Subject: the sleeve between the two bearings of a lift motor.

The shaft is 25 mm in diameter, 25.01 mm under the outer bearing. Both bearings are 6205, 15 mm wide, with inner rings 33.6 mm across. The outer bearing is fixed in the housing. The inner one slides, and a wave spring pushes it away from a housing shoulder. That shoulder lies 34 mm from the fixed bearing's near face, and the spring gives its 200 N when squeezed to 3 mm. A shaft nut clamps inner rings and sleeve together. The housing's bore round the sleeve is 46 mm.

The propeller pulls the shaft outward with up to 1,200 N, and this passes through the sleeve into the fixed bearing. It turns at up to 3,900 rpm. We fit 24 a year.

The spring sets the length: 34 mm to the shoulder plus 3 mm of squeezed spring puts the bearings' faces 37 mm apart. The two end faces must be parallel, or the nut would tilt the rings, so the sleeve is turned from tube and faced to length.

It may touch only the inner rings. An outside diameter of 31 mm stays 1.3 mm inside their 33.6 mm edge. A 25.3 mm bore slips over the larger shaft seat with 0.29 mm of play.

That leaves 252 mm² of metal. The propeller's pull makes 1,200 / 252 = 4.8 MPa, and even 20 kN from the nut would make only 79 MPa, so steel is not needed on strength, and 6061-T6 keeps the rotor lighter.

CAD program (CadQuery, mm):

```python
"""Bearing spacer."""

import cadquery as cq

MOTOR_BEARING, BEARING_Z = (25, 52, 15, 33.6), (6, 58)  # 6205
SHAFT_COLLAR = 31


def make_ring(bore, outside, height):
    return cq.Workplane("XY").circle(outside / 2).circle(bore / 2).extrude(height)


BEARING_SPACER = MOTOR_BEARING[0] + 0.3, SHAFT_COLLAR, BEARING_Z[1] - BEARING_Z[0] - MOTOR_BEARING[2]

result = make_ring(*BEARING_SPACER)
```
